Two upright webs, one each side, join the rear floor plate of a pallet truck to the deck above it. Measure back from the rear face of the main bulkhead and up from the floor.

The web welds to the bulkhead, to the floor plate's top at 28, and to the deck's underside at 325. Behind it, a cover rib's edge is at 185. A 12 mm caster plate welds to its outer face, underside at 136. The caster can push up with 3.4 kN, from 30 to 90 outside that face as its wheel swivels.

The caster's wheel swings beneath the web: it sweeps a circle of 82 radius about a point 51 back and 60 outside the web, and is up to 100 high.

On the right side only, cable bundles pass through 44 mm grommets made for 10 mm plate, at 108 back and 285 high, and at 143 back and 215 high. Needed: 240 a year.

The caster's sweep decides the outline. In the web's plane it reaches 107 back, so the web can only come down to the floor plate behind that. I make an L: a panel from 124 to 325 high, and a foot 34 wide at the very back, from 151 to 185. The wheel passes 35 from the foot and 24 under the panel. The inner corner has a 15 radius.

The panel's lower edge is 12 below the caster plate, which leaves a land for the weld under it.

The web is flat S355, laser cut at 10 mm to match the grommets, and welded in. Upright, it takes the caster's push along its own plane. The push stands up to 90 outside the face, so it also bends the web across its thickness: 3.4 kN x 95 to the middle of the plate is 323 N m. Beside the lower hole 141 of the 185 length is left, a section of 141 x 10² / 6 = 2350 mm³. That gives about 137 MPa if the web takes it all, spread evenly, against a yield of 355.

Both 44 holes are cut in every piece. The same cheek then fits either side, and the left one simply has two holes it doesn't use.

CAD program (FreeCAD, mm):

```python
"""Cheek. Carries the deck and the caster plate (WING), and props the back of the floor plate (BASE).

x runs forward, with the bulkhead's rear face at x = -107, so a place 100 back is at x = -207. y is the height from the floor, z the web's thickness.
"""

import math

import FreeCAD as App
import Part
from FreeCAD import Vector

UNDER, BASE_T = 13, 15
BASE_TOP = UNDER + BASE_T
UPRIGHT_D = 95
BULKHEAD_T = 12
BULKHEAD_X = -UPRIGHT_D - BULKHEAD_T
DUCT_WALL = 2
HEAD_T = 4
COVER_PLAN = [(10, 445), (-140, 445), (-316, 205)]
COVER_Z = (148, 1003)
COVER_RIB_W = 24
SKIRT_T = 3
WING_T = 12
CHEEK_T = 10
WING_Z = COVER_Z[0] - WING_T
DECK_Z, DECK_T = 325, 10
INNER_BACK = COVER_PLAN[2][0] + COVER_RIB_W
CHEEK_HOLE = (-215, 285)
CHARGE_HOLE = (-250, 215)
GROMMETS = {"Deck": (54, DECK_T), "Cheek": (44, CHEEK_T), "Bulkhead": (40, BULKHEAD_T), "Duct": (25, DUCT_WALL), "Head": (25, HEAD_T), "Bumper": (12, SKIRT_T)}  # hole, wall

foot = 34
radius = 15
corner_x, corner_y = INNER_BACK + foot, WING_Z - 12
bend = radius * (1 - math.sqrt(0.5))

outline = Part.makePolygon([
    Vector(corner_x + radius, corner_y, 0),
    Vector(BULKHEAD_X, corner_y, 0),
    Vector(BULKHEAD_X, DECK_Z, 0),
    Vector(INNER_BACK, DECK_Z, 0),
    Vector(INNER_BACK, BASE_TOP, 0),
    Vector(corner_x, BASE_TOP, 0),
    Vector(corner_x, corner_y - radius, 0),
])
round_corner = Part.Arc(
    Vector(corner_x, corner_y - radius, 0),
    Vector(corner_x + bend, corner_y - bend, 0),
    Vector(corner_x + radius, corner_y, 0),
).toShape()
part = Part.Face(Part.Wire(outline.Edges + [round_corner])).extrude(Vector(0, 0, CHEEK_T))

d, depth = GROMMETS["Cheek"]
for x, y in (CHEEK_HOLE, CHARGE_HOLE):
    part = part.cut(Part.makeCylinder(d / 2, depth, Vector(x, y, CHEEK_T - depth)))

result = part
Part.show(result)
```
